The forearm is a structural steel tube, 150 mm across with a 4 mm wall. Its front end needs a flange that carries the wrist and lets it be unbolted for repair.

Datum is the joint face. The wrist has a 136 mm pilot bore there and eight M10 threads at a radius of 91 mm, in pairs 9° each side of the four diagonals. Screws come from the tube's side. Screw heads inside the wrist come up to the joint within a diameter of 122.5 mm. The tube starts 50 mm behind the datum.

Weight and load bend the joint with about 1,100 N m, and a hard stop with three to four times that; the roll drive twists it with 1,600 N m at peak. The wrist's gears need this face square to the tube. 300 a year.

Welding to the tube calls for the same kind of steel, so the flange is turned from S355.

The screws sit in pairs on the diagonals. I mill the 208 mm disc to a square of 172 mm, which keeps metal in the corners and drops it where no screw is. The plate is 18 mm thick.

Behind it a neck tapers from 160 to 150 mm, and the M10 heads just clear it. The neck ends in a bevel for a butt weld through the full wall. A thin collar of 141.8 mm runs on 12 mm into the tube's 142 mm bore, where it centres the tube and backs the seam.

A 4 mm high pilot enters the wrist, with a 128 mm bore round the screw heads. Welding pulls the face out of true, so face and pilot keep stock, and are ground once the forearm is welded and stress-relieved.

The part in CadQuery (millimetres):

```python
"""Wrist flange, drawn as ground after welding. It is turned with stock on its face and pilot, which is not drawn."""

import math
import cadquery as cq

SLIP = 0.05
PILOT_PLAY = 0.2
LEAD_IN = 0.5
CLEAR = {3: 3.4, 4: 4.5, 5: 5.5, 6: 6.6, 8: 9, 10: 11, 12: 13.5, 16: 17.5, 20: 22, 24: 25}
FOREARM_D, FOREARM_WALL, TUBE_FLANGE, TUBE_NECK = 150, 4, 18, 32
SPIGOT = 4


def polar(r, angle):
    return r * math.cos(math.radians(angle)), r * math.sin(math.radians(angle))


WRIST_RING = [polar(91, 45 + 90 * k + side * 9) for k in range(4) for side in (-1, 1)]
FOREARM_BORE = FOREARM_D - 2 * FOREARM_WALL
WRIST_PILOT, WRIST_FLATS, WRIST_CORNERS, PILOT_BORE, NECK_BORE, BACKING = 136, 172, 208, 128, 136, 12


def weld_neck(flange):
    """It is bevelled to its root and backs the seam, for a butt weld through the whole wall."""
    end = flange + TUBE_NECK
    backing_r = (FOREARM_BORE - PILOT_PLAY) / 2
    return [
        (80, flange),
        (80, flange + 2),
        (FOREARM_D / 2, end - 10),
        (FOREARM_D / 2, end - 8),
        (backing_r, end - 2),
        (backing_r, end + BACKING - LEAD_IN),
        (backing_r - LEAD_IN, end + BACKING),
    ]


def wrist_flange():
    pilot_r, corner_r = (WRIST_PILOT - SLIP) / 2, WRIST_CORNERS / 2
    bore_r, neck_r = PILOT_BORE / 2, NECK_BORE / 2
    top = TUBE_FLANGE + TUBE_NECK + BACKING
    outside = [
        (pilot_r - LEAD_IN, -SPIGOT),
        (pilot_r, -SPIGOT + LEAD_IN),
        (pilot_r, 0),
        (corner_r - LEAD_IN, 0),
        (corner_r, LEAD_IN),
        (corner_r, TUBE_FLANGE - LEAD_IN),
        (corner_r - LEAD_IN, TUBE_FLANGE),
        *weld_neck(TUBE_FLANGE),
    ]
    inside = [
        (neck_r + LEAD_IN, top),
        (neck_r, top - LEAD_IN),
        (neck_r, SPIGOT),
        (bore_r + LEAD_IN, SPIGOT),
        (bore_r, SPIGOT - LEAD_IN),
        (bore_r, -SPIGOT + LEAD_IN),
        (bore_r + LEAD_IN, -SPIGOT),
    ]
    return cq.Workplane("XZ").polyline(outside + inside).close().revolve(360, (0, 0), (0, 1))


flats = cq.Workplane("XY").workplane(offset=-10).rect(WRIST_FLATS, WRIST_FLATS).extrude(80)
wrist_screws = (
    cq.Workplane("XY")
    .workplane(offset=-1)
    .pushPoints(WRIST_RING)
    .circle(CLEAR[10] / 2)
    .extrude(TUBE_FLANGE + 2)
)

result = wrist_flange().intersect(flats).cut(wrist_screws)
```
